A fan's motor plate floats on rubber mounts above the casing's steel cover. A soft sponge ring closes the gap between them, but fingers can push it aside. This part has to keep them from the wheel.

Heights are from the cover's upper face.

- The cover has a round opening of 534 mm, through which the 524 mm wheel is lowered and lifted out.
- The sponge ring stands on the cover round the opening. Its bore is 540 mm, and it must not creep inward.
- The motor plate, 650 mm in diameter, has its underside at 20 mm. It can move between 17.5 and 20.5 and must touch nothing rigid here.
- The wheel's upper edge is 33 mm below the cover's face and turns at 2,930 rpm.
- Guard distances follow ISO 13857.
- One for each machine, 60 a year.

Without a guard, the gap under the motor plate is 20 mm. ISO 13857 then asks for 120 mm to the wheel, and from the plate's lower edge there are only 63 inward and 53 down.

A low hoop round the opening narrows the gap instead. At 15 mm high it leaves 5.5 mm with the plate at its highest, and for a slot of up to 6 the standard asks only 10 mm. The wheel is 48 mm below the hoop's upper edge. With the plate at its lowest, 2.5 mm remain, so the hoop never bridges the rubber mounts.

Its bore is that of the opening, 534 mm, so the wheel passes with 5 mm all round. Its outside, 540, is the sponge ring's bore and keeps the ring in place.

That makes it a 15 x 3 flat bar of S235, rolled to a hoop. Cutting it as a ring from plate would waste the whole middle. It is welded to the cover and powder coated with it.

The part in CadQuery (millimetres):

```python
"""Guard collar. Stands round the cover's opening behind the seal; it keeps fingers from the wheel"""

import cadquery as cq

WALL = 3
WHEEL_HOLE = 534
COLLAR_H = 15
FAN_SEAL_BORE = WHEEL_HOLE + 2 * WALL
outside = FAN_SEAL_BORE
bore = WHEEL_HOLE
h = COLLAR_H

result = cq.Workplane("XY").circle(outside / 2).circle(bore / 2).extrude(h)
```
